This is the left door and front fender of a toy car, and it becomes the outside of the robot's arm. Measure from the front axle and the car's centre line. The styled outer surface is given and lies up to 77 out. The panel spans from 34 ahead of the axle to the tail's seam, at most 112 behind, and down to 16.5 below. Toward the centre it ends at the hood's seam, 60.3 out at the axle and 68 at the front end, and about 0.7 short of the cabin, whose edge lies up to 61 out. A 52 mm tyre turns in its arch. It mounts on the wheelhouse's flange, whose outer face is 62.7 out, with 2.9 mm holes 39 behind and 1 below, and 50 behind and 13 above. A mirror on a 4.4 mm square peg goes in 39.3 behind and 26 above. Children lift the toy by this panel, 8.3 N. No fixings may show; 100,000 a year.

No fixings may show, so the screws come from inside. Two bosses of 5.6 mm run from the flange's face out to the skin, with pilots 7 mm deep for 2.6 mm thread-forming screws.

The panel is an ABS shell 1.7 mm thick, which follows the given surface. I draw it sideways in the mould: bosses and mirror socket then lie along the draw, and the visible face stays free of core marks.

The arch clears the tyre by about 2 mm at the top. Between arch, sill and waist a panel is sunk 0.5 mm, which leaves 1.2 mm of wall there.

The mirror's socket is square, so the mirror cannot turn while its cement sets. It has at most 0.16 mm of clearance a side and walls about 1.6 mm thick behind the skin.

The model, in build123d:

```python
"""Door left. x runs out from the car's centre line, y toward the tail and z up; the front axle lies at y = -190, z = 29."""

import math
from functools import cache
from build123d import *

WALL = 1.7
LEAD_IN = 0.3
PILOT = 2.1
BOSS = 5.6
NOSE = [
    (-284, 29.5, (8, 29.2), (28, 26), (49, 21), (58, 15), 60),
    (-265, 41, (11, 40.5), (35, 36.5), (51, 33), (61, 27), 63),
    (-247, 50.5, (14.5, 50), (42, 44), (53, 46), (65, 37), 67),
    (-230, 57, (17, 56), (44, 51), (56, 54.5), (69, 45), 71),
    (-210, 63, (19, 62), (45, 58), (58, 60), (72, 50), 74),
    (-190, 66, (20, 65), (47, 62), (60, 63), (73, 53), 75.5),
    (-178, 67, (20, 66), (48, 63), (61, 63.5), (73.5, 53), 75.5),
]
NOSE_BULGE = (-0.02, 0, 0.09, 0)  # how far each panel stands out of its chord, in chords
DOOR = [
    (-230, 62, (56, 54.5), (69, 45), (70, 32), (70.6, 21), 71),
    (-210, 67, (58, 60), (72, 50), (73, 33), (73.7, 21), 74),
    (-190, 70, (60, 63), (73, 53), (74.5, 34), (75.5, 21), 76),
    (-170, 70, (63, 63), (74, 52), (75, 34), (76, 21), 77),
    (-150, 69, (65, 61.5), (74.5, 53), (72.5, 33), (74, 21), 76.5),
    (-120, 69, (64, 62), (73, 56), (70, 35), (73, 22), 76),
    (-90, 72, (60, 65), (69, 58), (68, 38), (72, 22), 75.5),
    (-60, 75, (56, 68), (64, 60), (63, 40), (69, 22), 74),
]
DOOR_BULGE = (0.07, 0.01, -0.02, 0)
CABIN = [
    (-214, 59.8, (64, 49), (67, 43), 68),
    (-185, 71.2, (59.5, 62.8), (66, 52), 67),
    (-160, 78.5, (52, 73.5), (63.5, 57), 65),
    (-130, 83.5, (44, 80.5), (61.5, 60), 63),
    (-100, 85, (41, 82), (58.5, 62), 61),
    (-70, 84, (40, 81), (54.5, 65), 58),
    (-34, 80.5, (37, 78), (50, 64), 54),
]
CABIN_BULGE = (0.04, 0)
TAIL = [
    (-108, 86.6, (42, 83.5), (64.5, 58), (69, 27), (72.3, 24), (74.5, 18), 75),
    (-72, 85.6, (41, 82.5), (61.5, 60), (64, 31), (72, 27), (75, 19), 75.5),
    (-52, 84, (39.5, 81), (55, 63), (59, 44), (68, 43), (75.5, 30), 76.5),
    (-34, 82, (37, 79), (51, 64), (54, 55), (64, 55), (75.5, 42), 77),
    (-10, 78.5, (32, 76.5), (44, 66), (47, 61), (60, 62), (75, 51), 77),
    (18, 73.5, (24, 72), (37, 66), (41, 62.5), (59, 63.5), (74, 53), 76.5),
    (45, 67, (11, 66), (20, 63), (25, 61), (58, 61.5), (71, 49), 74),
    (70, 61, (5, 60.5), (10, 58.5), (15, 57), (56, 57), (67, 42), 70),
]
TAIL_BULGE = (0.03, 0, 0, 0.08, 0)
SKIN_FOOT = 6
COWL = [(0, -207.5), (16, -207.5, 40), (42, -198.5, 60), (59.5, -184.5)]
CABIN_EDGE = [(59.4, -166, 60), (62, -137, 150), (58, -98, 200), (53.6, -66)]
ROOF_END = -39.2
ROOF_STEP_X = 39
ROOF_STEP_Y = -55.5
FENDER_SEAM = [(60.3, -150), (60.3, -196, 10), (63.5, -202, 20), (67, -215, 30), (68, -223.7, 2), (90, -224)]
DOOR_SEAM = [(-80, 80), (-78, 60), (-87, 55), (-97, 42), (-101, 26), (-104, 6)]  # (y, z), like the arches
FRONT_ARCH = [(-216.5, 6), (-219, 38.5, 24), (-201.5, 57, 20), (-176, 57, 14), (-162, 36.5, 20), (-162.5, 6)]
SILL_Z = 12.5
PANEL_DEPTH = 0.5
DOOR_PANEL = [(-162, 51.5, 6), (-156.5, 44, 20), (-148, 21.5, 2), (-103, 22.5), (-99.5, 41), (-90, 53), (-143, 49), (-157, 49.5)]  # between arch, sill and waist
MIRROR_AT, MIRROR_PEG = (-150.7, 55), 4.4  # a square peg is cemented into the door
FLANGE_X = 61
DOOR_SCREWS = [(-151, 28), (-140, 42)]


def outline(points, plane=Plane.XY):
    """A closed wire through (u, v) corners; a third number rounds that corner."""
    spots, corners = [Vector(p[0], p[1]) for p in points], []
    for k, p in enumerate(points):
        here, back, on = spots[k], (spots[k - 1] - spots[k]).normalized(), (spots[(k + 1) % len(spots)] - spots[k]).normalized()
        half, r = math.radians(back.get_angle(on)) / 2, p[2] if len(p) > 2 else 0
        corners.append([here + back * (r / math.tan(half)), here + (back + on).normalized() * (r / math.sin(half) - r), here + on * (r / math.tan(half))] if r else [here])
    corners, edges = [[plane.from_local_coords(v) for v in c] for c in corners], []
    for c, following in zip(corners, corners[1:] + corners[:1]):
        if len(c) > 1:
            edges.append(Edge.make_three_point_arc(*c))
        edges.append(Edge.make_line(c[-1], following[0]))
    return Wire(edges)


def inset(points, by):
    """The same corners, with every side moved inward."""
    spots = [complex(p[0], p[1]) for p in points]
    way = math.copysign(1, sum((a.conjugate() * b).imag for a, b in zip(spots, spots[1:] + spots[:1])))
    moved = []
    for k, p in enumerate(points):
        a, b = spots[k] - spots[k - 1], spots[(k + 1) % len(spots)] - spots[k]
        a, b = a / abs(a), b / abs(b)
        spot = spots[k] + 1j * way * by * (a + b) / (1 + (a.conjugate() * b).real)
        radius = [max(p[2] - by * math.copysign(1, way * (a.conjugate() * b).imag), 0.2)] if len(p) > 2 else []
        moved.append((spot.real, spot.imag, *radius))
    return moved


def both(half):
    """A whole outline from its left half."""
    return [*half, *((-p[0], *p[1:]) for p in reversed(half) if p[0])]


def oblong(u0, u1, v0, v1, r=0):
    return [(u, v, r) if r else (u, v) for u, v in ((u0, v0), (u1, v0), (u1, v1), (u0, v1))]


ACROSS = Plane.YZ


def sketch(points, at=0, plane=Plane.XY):
    return Face(outline(points, plane.offset(at)))


def prism(points, start, end, draft=0, plane=Plane.XY):
    """An outline drawn out from start to end; with draft it narrows toward the end."""
    if not draft:
        return Solid.extrude(sketch(points, start, plane), plane.z_dir * (end - start))
    narrow = inset(points, abs(end - start) * math.tan(math.radians(draft)))
    return Solid.make_loft([outline(points, plane.offset(start)), outline(narrow, plane.offset(end))], ruled=True)


def post(at, d, start, end, draft=0, plane=Plane.XY):
    """A round boss, peg or hole, d across at its start."""
    foot = Plane(plane.from_local_coords((at[0], at[1], start)), x_dir=plane.x_dir, z_dir=plane.z_dir * math.copysign(1, end - start))
    length = abs(end - start)
    return Solid.make_cone(d / 2, d / 2 - length * math.tan(math.radians(draft)), length, foot) if draft else Solid.make_cylinder(d / 2, length, foot)


def common(shape, *others):
    for other in others:
        shape = Compound([solid for part in ShapeList([shape]).solids() for solid in (part.intersect(other) or ShapeList()).solids()])
    return shape


def less(shape, *others):
    return Compound(ShapeList([shape.cut(*others)]).solids())


def between(rows, y):
    """The numbers of a table of rows at y, on curves that never overshoot them."""
    rates = [[(v - u) / (b[0] - a[0]) for u, v in zip(a, b)] for a, b in zip(rows, rows[1:])]
    slopes = [rates[0], *([2 * p * q / (p + q) if p * q > 0 else 0 for p, q in zip(a, b)] for a, b in zip(rates, rates[1:])), rates[-1]]
    k = min(max(sum(r[0] <= y for r in rows) - 1, 0), len(rows) - 2)
    h = rows[k + 1][0] - rows[k][0]
    t = (y - rows[k][0]) / h
    return [(1 + 2 * t) * (1 - t) ** 2 * a + t * (1 - t) ** 2 * h * p + t * t * (3 - 2 * t) * b + t * t * (t - 1) * h * q for a, b, p, q in zip(rows[k], rows[k + 1], slopes[k], slopes[k + 1])]


def panels(rows, bulges, y):
    """Start, middle and end of each panel of the left half at y, as x + iz."""
    row = between([(r[0], r[1], *(v for crease in r[2:-1] for v in crease), r[-1], SKIN_FOOT) for r in rows], y)
    creases = [complex(x, z) for x, z in zip(row[2::2], row[3::2])]
    return [(-creases[0].conjugate(), 1j * row[1], creases[0]), *((a, (a + b) / 2 + 1j * bulge * (b - a), b) for a, b, bulge in zip(creases, creases[1:], bulges))]


def section(rows, bulges, y, depth):
    """The cross-section at y of the surface that lies depth under the skin."""
    sunk = []
    for now, before, after in zip(*(panels(rows, bulges, y + step) for step in (0, -3, 3))):
        a, m, b = now
        normals = [1j * way / abs(way) for way in (4 * m - 3 * a - b, b - a, 3 * b + a - 4 * m)]
        sunk.append([(p, n, depth * math.hypot(1, ((v - u) / 6 * n.conjugate()).real)) for p, n, u, v in zip(now, normals, before, after)])
    creases = []
    for (p, n, d), (_, o, e) in zip([s[2] for s in sunk], [s[0] for s in sunk[1:]]):
        turn = (n.conjugate() * o).imag
        creases.append(p - (d + e) / 2 * (n + o) / (1 + (n.conjugate() * o).real) - 1j * (n + o) / abs(n + o) * (e - d) * turn / (turn**2 + 0.1))
    creases.append(sunk[-1][2][0] - sunk[-1][2][2] - 1j * depth)
    spans = [(-creases[0].conjugate(), sunk[0][1][0] - 1j * sunk[0][1][2], creases[0])]
    for a, b, s in zip(creases, creases[1:], sunk[1:]):
        spans.append((a, (a + b) / 2 + s[1][1] * ((s[1][0] - s[1][1] * s[1][2] - (a + b) / 2) * s[1][1].conjugate()).real, b))
    spans = [tuple(-p.conjugate() for p in reversed(s)) for s in reversed(spans[1:])] + spans
    edges = [Edge.make_bezier(*((p.real, y, p.imag) for p in (a, 2 * m - (a + b) / 2, b))) for a, m, b in spans]
    return Wire([*edges, Edge.make_line(edges[-1] @ 1, edges[0] @ 0)])


@cache
def skin(name, depth=0):
    """The solid under one of the car's skins, or under the surface that lies depth below it."""
    rows, bulges, count = {"nose": (NOSE, NOSE_BULGE, 9), "door": (DOOR, DOOR_BULGE, 10), "cabin": (CABIN, CABIN_BULGE, 9), "tail": (TAIL, TAIL_BULGE, 13)}[name]
    first, last = rows[0][0] - depth / 4, rows[-1][0] + depth / 4
    return Solid.make_loft([section(rows, bulges, first + (last - first) * k / (count - 1), depth) for k in range(count)])


def lead_in(at, d, mouth, inward, plane=Plane.XY):
    """The chamfer at the mouth of a bore."""
    way = math.copysign(1, inward)
    return post(at, d + 2 * LEAD_IN + 0.2, mouth - 0.1 * way, mouth + (LEAD_IN + 0.2) * way, 45, plane)


def pilot(at, d, mouth, floor, plane=Plane.XY):
    """The cored hole for a thread-forming screw."""
    return post(at, d + 0.06, mouth + math.copysign(1, mouth - floor), floor, 0.55, plane).fuse(lead_in(at, d, mouth, floor - mouth, plane))


def cabin_plan(grow=0):
    return inset(both([*COWL, *CABIN_EDGE, (52.5, ROOF_STEP_Y), (ROOF_STEP_X, ROOF_STEP_Y), (ROOF_STEP_X, ROOF_END), (0, ROOF_END)][1:-1]), -grow)


def fender(grow=0):
    """The part of the left front that goes with the door."""
    return prism(inset([*FENDER_SEAM, (90, FENDER_SEAM[0][1])], -grow), 5, 80, 0.6 if grow else 0)


def door_plan():
    sill = [(-162.5, SILL_Z), (-150, SILL_Z), (-146, SILL_Z + 2), (-102.7, SILL_Z + 2)]
    return [(-228, SILL_Z), (-228, 80), *DOOR_SEAM[:-1], *sill[::-1], *FRONT_ARCH[-2:0:-1], (FRONT_ARCH[0][0], SILL_Z)]


side = 1

bosses = [common(post(at, BOSS, FLANGE_X + WALL, 80, -0.6, ACROSS), skin("door", 0.9)) for at in DOOR_SCREWS]
(y, z), half = MIRROR_AT, MIRROR_PEG / 2
socket = oblong(y - half, y + half, z - half, z + half)
with BuildPart() as part:
    add(common(skin("door"), prism(inset(door_plan(), -0.2), 52, 90, 0.6, ACROSS), fender().fuse(prism(oblong(50, 90, -170, -50), 5, 80))))
    add([skin("door", WALL), prism(cabin_plan(0.8), 40, 90)], mode=Mode.SUBTRACT)
    add(less(prism(DOOR_PANEL, 60, 90, -0.6, ACROSS), skin("door", PANEL_DEPTH)), mode=Mode.SUBTRACT)
    add([*bosses, common(prism(inset(socket, -WALL), 66, 80, -0.6, ACROSS), skin("door", 0.9))])
    add([*(pilot(at, PILOT, FLANGE_X + WALL, FLANGE_X + WALL + 7, ACROSS) for at in DOOR_SCREWS), prism(inset(socket, -0.13), 65, 80, 0.55, ACROSS)], mode=Mode.SUBTRACT)
    if side < 0:
        mirror(about=Plane.YZ, mode=Mode.REPLACE)

result = part.part
```
